The frame is the load-bearing layer under a rocking pedal's tread. Datum: the axle; y along the tread to the toe, z square to it, x from the mid-plane.

- A 6 mm axle clamps it on to an 82.7 mm sleeve. A 4 mm rod crosses at y -4.3, z -13.3.
- The tread cover stands on a flat face at z 33, with 2.9 mm screws from below at x ±24, y -80, 10 and 70.
- Two push-in rubber pads, 4 mm thick (6.4 mm holes, 1.5 mm sheet), at x ±32, y -108, land on a roof at z 27.5.
- A gear rack hangs on M4 screws at x 0, y 32 and 52. An M3 setting screw sits at x 33.2, y -94.
- After 19 degrees of travel the tread still slopes 6.5 degrees. The frame must then meet two level pads, 81.5 mm ahead of the axle and 5 mm above it, at x ±29.

Someone standing gives 1,000 N, up to 1,230 N on those last pads. 3,000 a year.

A channel does most of this: a flat web with a skirt down each side. I fold it from 1.5 mm S355, with five bends, and powder coat it. The pads are made for that gauge, and it puts the web's underside at z 31.5, just where 4 mm pads reach the roof.

The skirts stand 83 mm apart inside. That leaves 0.15 mm at each end of the sleeve for the coat, and the axle closes it. The axle holes are drilled in a jig after bending so that they line up. They must be plugged for the powder coat: at about 0.075 mm a face it would close their 6.1 mm to 5.95, and the 6 mm axle would not go in.

The toe stop is the web's front end, bent down as a wall with an 8 mm foot. The wall leans so that it stands upright at full stroke and the foot lies level. The 1,230 N then runs mainly along the wall, and the pads are pressed flat. The foot's bend has the least reserve.

A short lip turned up at the heel stiffens that end. M3 and M4 clinch nuts take the setting screw and rack.

The model, in CadQuery:

```python
"""Treadle frame."""

from math import cos, radians, sin
import cadquery as cq

T, PANEL_T = 1.5, 2
COATS = 0.15  # room for the powder on two faces that meet
BEND = 0.8  # inside radius, in thicknesses
OUT_R = (BEND + 1) * T
RELIEF = OUT_R + 1  # a bend ends this far from the corner of a box
CLEAR = {2: 2.2, 3: 3.4, 4: 4.5, 6: 6.5}  # through holes, by thread
CLINCH = {3: (4.2, 6.3, 1.5), 4: (5.4, 7.9, 2)}  # self-clinching nuts: hole, body, height
BASE_W = 80
BASE_H = 57.5
HALF = BASE_W / 2
PIVOT_Z = 56.5
PANEL_HALF = HALF - T - COATS
TILT, STROKE = 25.5, 19
FRAME_HALF, WEB_Z, WEB_HEEL, WEB_LIP, STOP_WALL_Y, STOP_FOOT = 43, 33, -116, 7, 89, 8
SKIRT_EDGE = [(WEB_HEEL, 22, 3), (-74, 17, 20), (-19, -25, 90), (57, -25, 20), (77, -37, 25), (124, -37, 5), (107, WEB_Z - RELIEF, 15)]
RIBS_X = (-24, -8, 8, 24)
RIBS_Y = (-114, -80, -50, -20, 10, 40, 70)
COVER_SCREWS = [(x, RIBS_Y[n]) for x in RIBS_X[::3] for n in (1, 4, 6)]
AXLE_HOLE = 6.1
ROD_D = 4
ROD_R = 14
ROD_ANGLE = -108
PAD_H = 4
PAD_HOLE = 6.4
HEEL_PADS = [(x, -108) for x in (-32, 32)]  # under the web, face down
RACK_SCREWS = [(0, 32), (0, 52)]
SWITCH_W = 6.4
START_X = PANEL_HALF - PANEL_T - SWITCH_W / 2
START_Y = -94


def polar(r, angle):
    return r * cos(radians(angle)), r * sin(radians(angle))


def both_sides(corners):
    """Corners on the +x side, followed by their mirror images."""
    return [*corners, *[(-x, *rest) for x, *rest in reversed(corners)]]


def outline(corners):
    """A sketch from corners (x, y), or (x, y, radius) where they are rounded."""
    points = [cq.Vector(*corner[:2]) for corner in corners]
    sketch = cq.Sketch().face(cq.Wire.makePolygon(points, close=True))
    for x, y, radius in (corner for corner in corners if len(corner) == 3):
        sketch = sketch.vertices(cq.selectors.NearestToPointSelector((x, y, 0))).fillet(radius).reset()
    return sketch


def folded(corners, t=T):
    """Section of bent sheet. The corners run along one face with the metal on their left; a third number is an inside radius."""
    points = [cq.Vector(*corner[:2]) for corner in corners]
    lefts = [cq.Vector(0, 0, 1).cross(b - a).normalized() for a, b in zip(points, points[1:])]
    near, far = [], []
    for corner, point, a, b in zip(corners, points, lefts[:1] + lefts, lefts + lefts[-1:]):
        other, turn, r = point + (a + b) * (t / (1 + a.dot(b))), a.cross(b).z, (*corner, BEND * t)[2]
        bent = abs(turn) > 1e-6
        near.append((point.x, point.y, r + t * (turn > 0))[:2 + bent])
        far.append((other.x, other.y, r + t * (turn < 0))[:2 + bent])
    return outline(near + far[::-1])


down, under, heel, bend = TILT - STROKE, WEB_Z - RELIEF, WEB_HEEL - RELIEF, cq.Vector(STOP_WALL_Y - T, WEB_Z - T)
bend_drop = bend.x * sin(radians(down)) + bend.y * cos(radians(down))
ankle = bend + cq.Vector(*polar(PIVOT_Z + bend_drop - BASE_H - PAD_H - T, -90 - down))
foot = ankle + cq.Vector(*polar(STOP_FOOT - T, 180 - down))

skirt = (
    outline([*SKIRT_EDGE, (WEB_HEEL, under)])
    .push([(0, 0)])
    .circle(AXLE_HOLE / 2, mode="s")
    .reset()
    .push([polar(ROD_R, ROD_ANGLE)])
    .circle(ROD_D / 2 + 0.1, mode="s")
    .reset()
)
skirts = (
    cq.Workplane("YZ", origin=(FRAME_HALF, 0, 0))
    .placeSketch(skirt)
    .extrude(-T)
    .mirror("YZ", union=True)
)

web = (
    cq.Workplane("XZ", origin=(0, WEB_HEEL, 0))
    .placeSketch(folded(both_sides([(FRAME_HALF, under), (FRAME_HALF, WEB_Z)])))
    .extrude(WEB_HEEL - STOP_WALL_Y + RELIEF)
)

# heel lip, and the stop wall, whose foot lands flat on the toe pads
stop_wall = (
    cq.Workplane("YZ")
    .placeSketch(folded([(heel, WEB_Z + WEB_LIP), (heel, bend.y), *[(corner.x, corner.y) for corner in (bend, ankle, foot)]]))
    .extrude(FRAME_HALF - RELIEF, both=True)
)

holes = (
    cq.Workplane("XY", origin=(0, 0, WEB_Z))
    .pushPoints(COVER_SCREWS)
    .circle(CLEAR[3] / 2)
    .pushPoints(HEEL_PADS)
    .circle(PAD_HOLE / 2)
    .pushPoints([(START_X, START_Y)])
    .circle(CLINCH[3][0] / 2)
    .pushPoints(RACK_SCREWS)
    .circle(CLINCH[4][0] / 2)
    .extrude(-T)
)

result = web.union(skirts).union(stop_wall).cut(holes)
```
